A cable bundle climbs the outside of a welding robot's lower arm and needs protection from spatter and knocks. 1,000 covers a year.

Datum: midpoint of the lower two screw pads, on the pad plane.
- Four pads with M8 threads, at 72 mm either side of the centreline, at heights 0 and 370 mm.
- The bundle is 25 mm thick and runs up the centreline, its middle 20.5 mm off the pad plane.
- Cable clamps end at height -44 and start again at +411.
- Two casting openings, 68 wide and 100 tall, centred at heights 50 and 320, must be covered too.
- An earth screw on a 24 mm boss stands 32 mm to one side at height 126.
- A hose bracket passes 69 mm off the pad plane; its screw ends reach down to 63 mm.
- Fitters handle it bare-handed. It carries no load.

The cover only has to stop sparks and knocks, so 2 mm S235 sheet is enough, laser-cut and bent four times into a top hat.

It is 430 mm long, from height -30 to 400, which fits between the clamps and covers both openings. Inside it is 102 mm wide. That spans the 68 mm openings and leaves 7 mm beside the top of the earth boss. The inside height is 60 mm, against a bundle that reaches 33 mm. The outside stands 62 mm off the pads and passes 1 mm under the hose bracket's screw ends.

The brims bring the width to 172 mm and carry four 9 mm holes for the M8 screws, far enough out for the heads to clear the bends. Both ends and the brims' long edges have a 0.5 mm chamfer on both faces of the sheet, because hands hold the cover there. A chamfer on the outer face alone would leave each brim sharp on the pad side over all 430 mm, and fingers curl round that edge.

CAD program (OpenSCAD, mm):

```openscad
// Arm cover. The brief's datum lies at (-70, -305, 430); heights run along +Z, and the cover stands off the pads toward -Y.

$fn = 96;

EDGE_BREAK = 0.5;
CLEARANCE = 9; // M8
HARNESS_X = -70;
ARM_PAD_Y = -305;
ARM_COVER_Z = [400, 830];
ARM_COVER_HALF = 52;
ARM_COVER_Y = -366;
ARM_COVER_SCREWS = [for (z = [430, 800], side = [-1, 1]) [HARNESS_X + 72 * side, ARM_PAD_Y, z]];

brim = 86;
t = 2;
width = ARM_COVER_Z[1] - ARM_COVER_Z[0];
foot = ARM_PAD_Y - t / 2;
bend_r = 1.5 * t; // to the middle of the sheet


// The sheet cut across a leg, with its end edges broken
module section() {
    hull() {
        translate([-t / 2, EDGE_BREAK])
            square([t, width - 2 * EDGE_BREAK]);
        translate([-t / 2 + EDGE_BREAK, 0])
            square([t - 2 * EDGE_BREAK, width]);
    }
}

// A flat leg along +X
module leg(length) {
    rotate([90, 0, 90])
        linear_extrude(height = length)
            section();
}

// Square bends with an inside radius of one thickness
module bend() {
    rotate_extrude(angle = 90)
        translate([bend_r, 0])
            section();
}

// A leg whose far end is broken on both faces of the sheet
module brim_leg(length) {
    hull() {
        leg(length - EDGE_BREAK);
        translate([0, -t / 2 + EDGE_BREAK, EDGE_BREAK])
            cube([length, t - 2 * EDGE_BREAK, width - 2 * EDGE_BREAK]);
    }
}

// One side of the hat, from the top bend to the brim
module side() {
    translate([ARM_COVER_HALF - bend_r, ARM_COVER_Y + bend_r, 0])
        rotate([0, 0, -90])
            bend();
    translate([ARM_COVER_HALF, ARM_COVER_Y + bend_r, 0])
        rotate([0, 0, 90])
            leg(foot - ARM_COVER_Y - 2 * bend_r);
    translate([ARM_COVER_HALF + bend_r, foot - bend_r, 0])
        rotate([0, 0, 90])
            bend();
    translate([ARM_COVER_HALF + bend_r, foot, 0])
        brim_leg(brim - ARM_COVER_HALF - bend_r);
}

module hat() {
    translate([-ARM_COVER_HALF + bend_r, ARM_COVER_Y, 0])
        leg(2 * (ARM_COVER_HALF - bend_r));
    side();
    mirror([1, 0, 0])
        side();
}

difference() {
    translate([HARNESS_X, 0, ARM_COVER_Z[0]])
        hat();
    for (place = ARM_COVER_SCREWS)
        translate(place)
            rotate([90, 0, 0])
                cylinder(d = CLEARANCE, h = 3 * t, center = true);
}
```
